- Closes the outer end of a drone's arm and holds two braces that steady the motor.
- Datum: where the rotor's axis crosses the arm's axis. Distances run inboard.
- Arm tube: octagon 30 × 38 mm, its corners cut back 7 mm at 45° and rounded to 3 mm; ends at 25 mm. It has 3.1 mm holes through its sides at 31 mm, 7 mm above and below the axis.
- Braces: their ends stand at 22 mm, with M2.5 threads 9.5 mm above and below the axis.
- Plates lie above and below, 48 mm apart.
- Three 3.5 mm motor leads leave the tube abreast, 3.8 mm from centre to centre, 14.9 mm above the axis. Their 4.6 mm connectors must pass too, inside 0.5 mm sleeving.
- Worst case: the braces bring the whole 85 N of thrust from the rotor's axis.
- 240 a year, outdoors.

The collar is a cap: an 11 mm deep socket for the tube and a 3 mm end wall for the braces. I mill it from aluminium 6061-T6 plate, socket up, and anodise it. The socket has 0.1 mm of play all round and a 0.5 mm lead-in.

If the braces brought all the thrust, they would load the wall with 85 N × 22 mm = 1.9 N m. Their screws stand 19 mm apart, so the lower one pulls about 98 N, which is little for M2.5, and the upper brace presses on the wall as hard.

The lead slot is 13 × 5.8 mm. Three leads and two layers of sleeving need 12.1 mm of width. A 4.6 mm connector and two layers of sleeving need 5.6 mm of height.

Slots, brace holes and M3 cross threads are the same above and below, so the collar fits either way up. It is 48 mm high to fill the space between the plates. The side walls, 3.9 mm thick, give the cross screws their thread.

CAD program (build123d, mm):

```python
"""Tip collar."""

import math
from build123d import *

CLEAR = {2: 2.4, 2.5: 2.9, 3: 3.4, 4: 4.5, 5: 5.5, 6: 6.6}  # clearance holes
SIDES = (-1, 1)
LEAD_IN = 0.5  # chamfer on spigots, sockets and seats
DECK_GAP = 48
BOOM_W = 30
BOOM_H = 38
BOOM_CHAMFER = 7
BOOM_R = 3
CLAMP_Y = 19
BOND = 0.1
COLLAR_U = -22
COLLAR_L = 14
COLLAR_WALL = 3
COLLAR_SCREW_U, COLLAR_SCREW_Z = -31, 7
BRACE_Z = 7
BRACE_T = 5
LEAD_Z = 14.9
LEAD_SLOT = (13, 5.8)


def along_x(x):
    return Plane.YZ.offset(x)


def both_sides(half):
    return half + [(p[0], -p[1], *p[2:]) for p in reversed(half) if p[1]]


def rounded(corners, radius=0):
    """A face through corners (x, y) or (x, y, radius)."""
    with BuildSketch(mode=Mode.PRIVATE) as outline:
        with BuildLine():
            Polyline(*[c[:2] for c in corners], close=True)
        make_face()
        for c in corners:
            if r := c[2] if len(c) > 2 else radius:
                fillet(outline.vertices().sort_by_distance((*c[:2], 0))[0], r)
    face = outline.sketch.face()
    return face if face.normal_at().Z > 0 else -face


def octagon(w, h, chamfer_size, radius=0):
    return rounded(both_sides([(w / 2, h / 2 - chamfer_size), (w / 2 - chamfer_size, h / 2), (chamfer_size - w / 2, h / 2), (-w / 2, h / 2 - chamfer_size)]), radius)


def boom_section(grow=0.0):
    return octagon(BOOM_W + 2 * grow, BOOM_H + 2 * grow, BOOM_CHAMFER + grow * (2 - math.sqrt(2)), BOOM_R + grow)


def facing(point, normal):
    return Location(Plane(point, z_dir=normal))


with BuildPart() as collar:
    with BuildSketch(along_x(COLLAR_U)):
        add(octagon(2 * CLAMP_Y, DECK_GAP, 9, 2))
    extrude(amount=-COLLAR_L)
    with BuildSketch(along_x(COLLAR_U - COLLAR_WALL)):
        add(boom_section(BOND))
    extrude(amount=-COLLAR_L, mode=Mode.SUBTRACT)
    chamfer(collar.faces().sort_by(Axis.X)[0].inner_wires()[0].edges(), LEAD_IN)
    with BuildSketch(along_x(COLLAR_U)):
        with Locations(*[(0, side * LEAD_Z) for side in SIDES]):
            SlotOverall(*LEAD_SLOT)
        with Locations(*[(0, side * (BRACE_Z + BRACE_T / 2)) for side in SIDES]):
            Circle(CLEAR[2.5] / 2)
    extrude(amount=-COLLAR_WALL, mode=Mode.SUBTRACT)
    with Locations(*[facing((COLLAR_SCREW_U, 0, side * COLLAR_SCREW_Z), (0, 1, 0)) for side in SIDES]):
        Hole(1.5)

result = collar.part
```
